A helical pinion pulls a motor's shaft forward and back as its torque reverses. The front bearing's inner ring stands against a shoulder behind it; this part must hold it from the front.

Lengths run forward from the inner ring's front face.
- Shaft: 40.01 mm journal up to 7.5 mm, then 35 mm. It is hollow here, with a 22 mm bore, into which a shank is pressed afterwards, 0.05 mm tight.
- Inner ring: 52.6 mm across its face.
- Fixed casing round it: bore 56 mm.
- Oil seal: begins at 8.5 mm.
- Thrust: 1.2 kN, reversing, at up to 4,000 rpm and 105 °C.
- The shaft bends most near here, so it should not be notched.

We need 2,000 a year.

A nut or a circlip would need a thread or groove in the shaft where it bends most. A plain ring held by its own grip needs neither.

The bore is ground to 39.95 mm, 0.06 mm tight on the journal. On the hollow shaft that gives about 55 MPa of pressure. Over the 6 mm between the bore's chamfers, with friction of 0.12, it holds about 5 kN, four times the thrust. The hoop stress is about 213 MPa. The ring's grip also narrows the shaft's bore by about 0.016 mm, so the shank goes in 0.066 mm tight and raises the stress to about 355 MPa, which 42CrMo4 carries.

The ring is 7 mm long and ends 1.5 mm before the seal. At 52 mm outside it covers nearly the whole face of the inner ring, and turns with 2 mm of room in the casing. It is turned from bar, and only the bore is ground. Chamfers of 0.5 mm at both ends lead it on, so it can be pressed on either way round.

The model, in CadQuery:

```python
"""Bearing collar."""

import cadquery as cq

LEAD_IN = 0.5
FRONT_BEARING = (40, 80, 18, 52.6, 70)  # 6208, fixed
SEAT_TIGHT = 0.01
COLLAR_D, COLLAR_L, PRESS = 52, 7, 0.06  # holds 5 kN against the teeth's thrust of 1.2 kN


FRONT_JOURNAL_D = FRONT_BEARING[0] + SEAT_TIGHT
bore = FRONT_JOURNAL_D - PRESS
outside = COLLAR_D
length = COLLAR_L
edge = LEAD_IN

ring = (
    cq.Workplane("XY")
    .circle(outside / 2)
    .circle(bore / 2)
    .extrude(length)
    .faces("<Z or >Z")
    .edges()
    .chamfer(edge)
)

result = ring
```
